- Joins a cart's drive wheel to its freewheel clutch. It turns with the shaft when driving, and on it when the cart is pushed.
- Datum: outer face of the drive sleeve's flange; distances run outward.
- Sleeve: 25 mm outside, ending at 22, where a 30 mm washer and M12 nut follow. A plain bush 25 × 28 × 20 runs on it.
- Rim: 54 mm bore, outer face at 28, four M5 threads on a 66 mm circle.
- Two clutch pins on a 42 mm circle, midway between those threads: 8 mm heads reaching from -5 to 12, then 6 mm stems. They are pulled out 6 mm, and no further.
- An M5 ball plunger points radially at each stem, at 32.
- The clutch plate rests on the hub at 36.
- Peak torque 44 N m, wheel load 530 N. Wet yards.
- 800 a year.

Nearly every surface is round about one axis, so the hub is turned from 6061-T6 bar; pin, screw and plunger holes follow by milling and drilling.

The 28 mm bore holds the bush, at 530 / (25 × 20) = 1.1 MPa. A lip beyond it meets the washer. Hub and lip together are 0.2 mm shorter than the gap between flange and washer, so the nut clamps the sleeve and the wheel stays free.

A 53.96 mm pilot centres the rim, and an 80 mm flange, 8 mm thick, seats on its face. A 31 mm recess takes the washer and about half of the nut.

Each pin carries 44 / 0.042 = 1,050 N. Its head bears on 11.9 mm of hub, about 11 MPa on average. The 8 mm pockets end at 18, where the heads land after exactly 6 mm of pull. The plungers are threaded in through the flange's rim, so they can be set from outside.

CAD program (FreeCAD, mm):

```python
"""Wheel hub. Screwed to the rim; it runs between the drive sleeve's flange and the wheel washer. z = 0 is its inner face, 0.1 mm outward of the brief's datum."""

import math
import FreeCAD as App
import Part
from FreeCAD import Vector

CLEAR = {3: 3.4, 4: 4.5, 5: 5.5, 8: 9}  # ISO 273 medium
LEAD_IN, EASE = 0.5, 0.3  # chamfers; depth of the bore beyond the bush's length
END_PLAY = 0.2  # of the hub between flange and washer
SIDES = (-1, 1)  # the plunger holes, toward -x and +x
WHEEL_SEAT_Z = 64
WHEEL_SEAT_L = 28
RIM_W = 44
WHEEL_Z = 76
HUB_D = 80
HUB_T = 8
HUB_PCD = 66
HUB_SCREWS = 4
HUB_SLEEVE_D, HUB_RECESS_D, HUB_LIP_D = 54, 31, 25.4
HUB_FACE_Z = WHEEL_Z + RIM_W / 2 + HUB_T
BUSH = (25, 28, 20)  # ISO 3547: bore, outside, length
SLEEVE_FLANGE_T = 6
PIN_PCD = 42
PIN_HEAD_D = 8
PIN_STEM_D = 6
PIN_HEAD_L = 17
CLUTCH_BITE, CLUTCH_TRAVEL = 5, 6
PLUNGER_D = 5
HUB_Z = WHEEL_SEAT_Z + SLEEVE_FLANGE_T + END_PLAY / 2
PIN_Z = WHEEL_SEAT_Z + SLEEVE_FLANGE_T - CLUTCH_BITE
DETENT_Z = HUB_FACE_Z - HUB_T / 2


def polar(d, count, start=0):
    return [(d / 2 * math.cos(math.radians(start + 360 * k / count)), d / 2 * math.sin(math.radians(start + 360 * k / count))) for k in range(count)]


def cylinders(d, places, length):
    """Cylinders for holes, from z = 0 upward."""
    return [Part.makeCylinder(d / 2, length, Vector(x, y, 0)) for x, y in places]


def half_section(points):
    """Half section (radius, z) of a round piece."""
    corners = [Vector(r, 0, z) for r, z in points]
    return Part.Face(Part.makePolygon(corners + corners[:1]))


HUB_L, HUB_RECESS_Z = HUB_FACE_Z - HUB_Z, WHEEL_SEAT_L - SLEEVE_FLANGE_T - END_PLAY
HUB_HOLES, PIN_HOLES = polar(HUB_PCD, HUB_SCREWS, 180 / HUB_SCREWS), polar(PIN_PCD, 2)
PIN_POCKET = PIN_Z + PIN_HEAD_L + CLUTCH_TRAVEL - HUB_Z  # its floor stops the pins when they are pulled out

bore, pilot = BUSH[1] / 2, HUB_SLEEVE_D / 2 - 0.02
hub = half_section([(bore + LEAD_IN, 0), (pilot - LEAD_IN, 0), (pilot, LEAD_IN), (pilot, HUB_L - HUB_T), (HUB_D / 2, HUB_L - HUB_T), (HUB_D / 2, HUB_L - 1), (HUB_D / 2 - 1, HUB_L),
                    (HUB_RECESS_D / 2, HUB_L), (HUB_RECESS_D / 2, HUB_RECESS_Z), (HUB_LIP_D / 2, HUB_RECESS_Z), (HUB_LIP_D / 2, BUSH[2] + EASE), (bore, BUSH[2] + EASE), (bore, LEAD_IN)]).revolve(Vector(0, 0, 0), Vector(0, 0, 1), 360)
hub = hub.cut(cylinders(CLEAR[5], HUB_HOLES, HUB_L) + cylinders(PIN_STEM_D, PIN_HOLES, HUB_L))
hub = hub.cut(cylinders(PIN_HEAD_D, PIN_HOLES, PIN_POCKET))
for s in SIDES:
    # M5, from the pin's axis out through the rim
    hub = hub.cut(Part.makeCylinder(PLUNGER_D / 2, HUB_D / 2, Vector(s * PIN_PCD / 2, 0, DETENT_Z - HUB_Z), Vector(s, 0, 0)))

result = hub.removeSplitter()
Part.show(result)
```
